An air cylinder needs a rating label that a fitter can still read after years on a packing line. It goes on a flat strip along one top edge of the anodised aluminium body. The strip is 13 mm wide and 69 mm long, with its outer edge rounded to 0.5 mm; a sloping trough borders the inner edge. The label must lie wholly on the flat.

Expect carton dust, greasy fingers and wiping, at 5 to 50 °C. It carries no load, but tools and sleeves will brush over it. Text is printed before the label reaches us. We use 2,000 a year.

Wiping and grease rule out paper, so this is self-adhesive polyester film, 0.1 mm thick. Film this thin gives a passing sleeve little edge to catch.

The strip sets the width. At 10 mm the label leaves 3 mm to share between the rounded outer edge and the trough, so it can be placed by hand and still lie flat. A length of 29 mm takes less than half of the strip.

The corners are rounded to 0.5 mm, because a sharp corner is where a label starts to peel. A steel-rule die cuts the outline; at 2,000 a year a harder tool would bring nothing.

The model, in CadQuery:

```python
"""Label."""

import cadquery as cq

LABEL_L = 29
LABEL_W = 10
LABEL_T = 0.1
LABEL_R = 0.5

result = (
    cq.Workplane("XY")
    .rect(LABEL_L, LABEL_W)
    .extrude(LABEL_T)
    .edges("|Z")
    .fillet(LABEL_R)
)
```
